Filtered air, up to 0.5 kg/s, has to get from a diesel engine's air cleaner to its turbocharger. The cleaner's back is 2 mm sheet steel with a 130 mm hole; on the same axis, measured from the inner face of that sheet, the compressor's inlet, 130 mm outside, begins at 385 mm, and a rubber hose of 130 mm bore and 64 mm length, with a clip near each end, is centred at 380 mm. The pipe works under slight suction on a vibrating engine in a dusty quarry, where any leak would feed grit to the compressor, and 80 sets are built a year.

Hole and compressor share one axis, so the pipe can be straight: a piece of 130 mm steel tube, sawn square to 375 mm.

With a 2 mm wall the bore is 126 mm, and air at 40 °C passes at 0.5 / 1.13 / 0.0125 = 35 m/s. The wall is as thick as the cleaner's sheet, so both heat alike when they are welded. A weld all round also closes the one joint that has no hose to seal it.

The pipe starts flush with the inner face of the sheet and leaves the cleaner's inside free. A hole of 130 mm is no wider than the tube, and a tube that runs 0.5 mm over size will not enter it. The pipe has to stay at 130 mm to fit the hose, so the designer of the cleaner's back is asked to cut the hole to 131 mm; the weld closes the gap of 0.5 mm all round. At the other end it stops 10 mm short of the compressor. The hose bridges that gap and takes up vibration and misalignment, and 27 mm of pipe lies inside it for the clip.

Suction draws the hose onto the pipe, so the end needs no bead. The pipe is painted after welding.

The model, in OpenSCAD:

```openscad
// Intake pipe.

$fn = 192;

CLEANER_Y = [-45, 110];

INTAKE_JOINT = 490;
INTAKE_D = 130;
INTAKE_WALL = 2;
HOSE_GAP = 5;  // each pipe ends so far from the middle of its hose
outer = INTAKE_D;
inner = INTAKE_D - 2 * INTAKE_WALL;
span = [0, INTAKE_JOINT - HOSE_GAP - CLEANER_Y[1]];

eps = 0.01;

module sleeve(outer, inner, span) {
    length = span[1] - span[0];
    translate([0, 0, span[0]])
        difference() {
            cylinder(d = outer, h = length);
            translate([0, 0, -eps])
                cylinder(d = inner, h = length + 2 * eps);
        }
}

rotate([-90, 0, 0])
    sleeve(outer, inner, span);
```
